Please design the 24 V output winding of a flyback transformer, which feeds the control circuits of a motor drive. It delivers 1 A mean; allow 1 V for the diode. The primary has 112 turns, and the voltage reflected onto it must stay under 150 V.

You wind on a taped, rounded square 12.5 mm across, between flanges 15.6 mm apart and 17.2 mm square. The core's window is 17.9 mm wide. Measured from the middle of the former, your two pins, 0.8 mm thick, stand 17.8 mm along the winding's axis, one on the centre line and one 10.2 mm to the side. They come out of the underside of the former's rail, 2 mm above the circuit board; the winding's axis lies 11.5 mm above the board. The centre pin is ground. The primary starts at the link's plus, and your diode must conduct while the switch is off.

People can touch the control circuits, whereas the core and the other windings count as live. The air reaches 80 °C. Yearly need: 20,000.

Output voltage and reflected voltage fix the turns. With 24 V and 1 V for the diode, 19 turns reflect 25 × 112 / 19 = 147 V; 18 would reflect 156 V, over the limit.

The winding is copper wire of 0.75 mm, wound in place over the tape. Its section is 0.44 mm², so 1 A mean gives 2.3 A/mm² and leaves room for the higher effective value of the pulses. The wire is triple insulated, because live windings lie under it and a live core stands round it.

The turns fill 13 mm in two layers, 1.9 mm high together. That makes the outside 16.3 mm square, 0.8 mm clear of the core's window on each side.

It is wound the same way round as the primary and starts on the ground pin, so the diode blocks while the switch is on. Both ends run down beside the flange and under the rail, and are wrapped round their pins for soldering.

The part in CadQuery (millimetres):

```python
"""Secondary winding.

Its axis runs along Y. The origin lies on the board's face, 11.5 under the middle of the former.
"""

import cadquery as cq

FLYBACK_Z = 11.5
FORMER_BORE = 7.6
FORMER_T = 1
FORMER_L = 17.6
RAIL_Z = 2
FORMER_PIN = 0.8
FORMER_PITCH = 2.54
SAFE_ROW = 7  # in pitches; the core counts as live, and a long rail keeps the secondary's bare ends 10 from it
LAYER_L, TAPE_L, TAPE = 13, 14.6, 0.15  # each tape laps over both ends of the layer under it
LAYERS = (0.3, 0.3, 0.4, 1.9)  # their builds, from the tube outward: the primary runs out in the first and back in the second

# wire, row of pins, layer, and for each end where it leaves this, and the place of its pin in the row
wire, row, layer, ends = 0.75, SAFE_ROW, 3, ((-3.5, -4), (0, 0))


def bent_wire(d, *points):
    """A round wire through the points, bent on a radius of its own thickness."""
    path = cq.Wire.makePolygon(points).fillet(d)
    start = cq.Plane(origin=points[0], normal=cq.Vector(points[1]) - cq.Vector(points[0]))
    return cq.Workplane(start).circle(d / 2).sweep(cq.Workplane(obj=path))


def around_leg(gap, length):
    """The former's tube, or what is wound so far above it, as a solid block."""
    size = FORMER_BORE + 2 * (FORMER_T + gap)
    return (
        cq.Workplane("XY", origin=(0, 0, FLYBACK_Z))
        .box(size, length, size)
        .edges("|Y")
        .fillet(FORMER_T + gap)
    )


def under_layer(layer):
    """How far above the former's tube a layer starts."""
    return sum(LAYERS[:layer]) + layer * TAPE


inner, build = under_layer(layer), LAYERS[layer]
winding = around_leg(inner + build, LAYER_L).cut(around_leg(inner, LAYER_L + 2))

y = min(TAPE_L / 2 + 0.75 * wire, FORMER_L / 2 - FORMER_T - 0.75 * wire)
z = FLYBACK_Z - FORMER_BORE / 2 - FORMER_T - inner - build / 2
for x, k in ends:
    knee = cq.Vector(x, y, RAIL_Z / 2)
    pin = cq.Vector(k * FORMER_PITCH, row * FORMER_PITCH, RAIL_Z / 2)
    tip = pin + (knee - pin).normalized() * (FORMER_PIN / 2)
    winding = winding.union(bent_wire(wire, (x, 0, z), (x, y, z), knee, tip))

at = [(k * FORMER_PITCH, row * FORMER_PITCH) for _, k in ends]
wraps = (  # wrapped round its pin
    cq.Workplane("XY", origin=(0, 0, RAIL_Z / 4))
    .pushPoints(at)
    .circle(FORMER_PIN / 2 + 1.1 * wire)
    .extrude(RAIL_Z / 2)
)
holes = cq.Workplane("XY").pushPoints(at).circle(FORMER_PIN / 2).extrude(RAIL_Z)

result = winding.union(wraps).cut(holes)
```
